The last gear of a servo turns the horn's shaft with 0.82 N m at stall, driven with 0.34 N m by a steel pinion of 12 teeth, module 0.5, shift +0.4, on a centre distance of 10.75 mm. Heights run up from the foot of a fixed column: a 5 × 9 × 2.5 ball bearing on that column, from 0 to 2.5, must carry the gear; the pinion's teeth span 2.2 to 6.4; a steel shaft, 6.43 mm across with a flat 2.7 from its axis, enters from above down to 2.7, and its shoulder stops at 6.0; and a 2 × 5 mm stop pin must stand 2.4 mm above the gear at a radius of 5.6, in line with the flat. The walls around are 17.4 mm apart, a neighbouring wheel sweeps above 6.4, and 50,000 gears are made each year.

Bearing and pinion overlap little in height, so I put the bearing in a hub under the teeth. The hub is 11 mm across and 2.0 high, leaving 1.0 round the 8.99 seat. Above the seat a 0.2 relief keeps the inner ring from rubbing.

There are 31 teeth, 16.1 over the tips, from 2.0 to 6.0. They share 3.8 mm with the pinion, whose 0.34 / 0.003 = 113 N gives 113 / (3.8 × 0.5 × 0.3), or about 200 MPa. 7075 aluminium takes that, hobbed and hard anodised.

The bore is a broached D, so the flat both drives the shaft and sets its angle. The stop pin's hole is 2.6 deep at full size, just under 2 mm for a light press, with a smaller drill tip beyond. At that radius it comes close to the tooth roots, so I set a tooth, not a gap, outside it.

The model, in CadQuery:

```python
"""Output gear. The hub below holds the lower bearing; the stop pin and the flat of the bore lie on +x."""

import math
import cadquery as cq

RIM = 0.7
STAGES = [(0.3, 12, 52), (0.3, 14, 50), (0.4, 12, 36), (0.5, 12, 31)]
SHIFT, BACKLASH, PRESSURE_ANGLE = 0.4, 0.025, 20  # pinions are shifted out, and wheels in; the backlash comes off the pinions
FINE_MODULE = STAGES[0][0]  # the wheels of these fast stages give as much backlash again, for the scatter of the moulded seats
GEAR_HUB_D = 11.0
GEAR_HUB_H = 2.0
GEAR_H = 4.0
LIGHT_PRESS = 0.01
CHAMFER, RELIEF = 0.2, 0.2  # lead-ins; clearances
LOWER_BEARING = (5, 9, 2.5)
STOP_D = 2.0
STOP_SUNK = 2.6
STOP_R = 5.6
STOP_DRILL_D = 1.9
STOP_DRILL_L = 3.0
SHANK = (6.4, 2.7)


def d_section(d, flat):
    """A circle with a flat on +x."""
    y = math.sqrt((d / 2) ** 2 - flat**2)
    return cq.Workplane("XY").moveTo(flat, -y).lineTo(flat, y).threePointArc((-d / 2, 0), (flat, -y)).close()


def tip_d(module, teeth, shift):
    return module * (teeth + 2 + 2 * shift)


def thinning(module, shift):
    """What is taken off a tooth for backlash; the aluminium teeth of the two loaded stages stay full."""
    return BACKLASH if shift > 0 or module == FINE_MODULE else 0.0


def wheel_teeth(n):
    """Module, teeth and shift of the wheel of gear n; 4 is the output's."""
    return STAGES[n - 1][0], STAGES[n - 1][2], -SHIFT


def toothed(module, teeth, shift):
    """Involute teeth, the first on +x."""
    pitch_r, alpha = module * teeth / 2, math.radians(PRESSURE_ANGLE)
    base_r, root_r = pitch_r * math.cos(alpha), pitch_r - module * (1.25 - shift)
    tip_r, foot_r = tip_d(module, teeth, shift) / 2, max(base_r, root_r)
    thickness = module * (math.pi / 2 + 2 * shift * math.tan(alpha)) - thinning(module, shift)

    def polar(r, angle):
        return r * math.cos(angle), r * math.sin(angle)

    def flank(r, tooth, side):
        roll = math.acos(min(base_r / r, 1))
        half = thickness / (2 * pitch_r) + math.tan(alpha) - alpha - math.tan(roll) + roll
        return polar(r, tooth * 2 * math.pi / teeth + side * half)

    middle_r = (foot_r + tip_r) / 2
    outline = cq.Workplane("XY").moveTo(*flank(root_r, 0, -1))
    for k in range(teeth):
        crest, gap = polar(tip_r, k * 2 * math.pi / teeth), polar(root_r, (k + 0.5) * 2 * math.pi / teeth)
        if foot_r > root_r:
            outline = outline.lineTo(*flank(foot_r, k, -1))
        outline = (
            outline.threePointArc(flank(middle_r, k, -1), flank(tip_r, k, -1))
            .threePointArc(crest, flank(tip_r, k, 1))
            .threePointArc(flank(middle_r, k, 1), flank(foot_r, k, 1))
        )
        if foot_r > root_r:
            outline = outline.lineTo(*flank(root_r, k, 1))
        outline = outline.threePointArc(gap, flank(root_r, k + 1, -1))
    return outline.close()


seat_r, seat_h = (LOWER_BEARING[1] - LIGHT_PRESS) / 2, LOWER_BEARING[2]
seat = (
    cq.Workplane("XZ")
    .polyline(
        [
            (0, 0),
            (seat_r + CHAMFER, 0),
            (seat_r, CHAMFER),
            (seat_r, seat_h),
            (seat_r - RIM, seat_h),
            (seat_r - RIM, seat_h + RELIEF),
            (0, seat_h + RELIEF),
        ]
    )
    .close()
    .revolve(360, (0, 0), (0, 1))
)

gear = (
    cq.Workplane("XY")
    .circle(GEAR_HUB_D / 2)
    .extrude(GEAR_HUB_H)
    .union(toothed(*wheel_teeth(4)).extrude(GEAR_H).translate((0, 0, GEAR_HUB_H)))
    .cut(d_section(*SHANK).extrude(GEAR_HUB_H + GEAR_H))
    .cut(seat)
    .faces(">Z")
    .workplane(origin=(0, 0, 0))
    .pushPoints([(STOP_R, 0)])
    .cboreHole(STOP_DRILL_D, STOP_D - LIGHT_PRESS, STOP_SUNK, STOP_DRILL_L)
)

result = gear
```
